A lithium polymer pack in a toy quadcopter must neither rattle in flight nor be crushed when it swells. The pack weighs 6.5 g, has a flat face of 20 x 31.5 mm and is 6 mm thick, or 6.2 mm at the worst; it is pressed against the body above, and a flat cover below leaves 1.0 mm under a pack of 6 mm. This piece fills that gap, has to stay in the cover while the pack is changed, and is needed 300,000 times a year.

The gap changes with every pack, so the piece has to be soft: self-adhesive foam, 1.5 mm thick. Under a normal pack it is squeezed by a third, to 1.0 mm, which holds the pack against the body. Under the thickest one it still has 0.8 mm.

At 12 x 20 mm it covers the middle of the pack and stays well inside its edges, so it needs no exact placing. The adhesive keeps it in the cover.

It is cut from sheet on a steel-rule die. Corners of 2 mm radius suit the bent rule and don't lift as easily as sharp ones.

CAD program (OpenSCAD, mm):

```openscad
// Cell pad.

$fn = 96;

// squeezed by a third, it keeps the cell still and lets it swell
foam_w = 12;
foam_long = 20;
foam_t = 1.5;
foam_r = 2;

linear_extrude(foam_t)
    offset(r = foam_r)
        square([foam_w - 2 * foam_r, foam_long - 2 * foam_r], center = true);
```
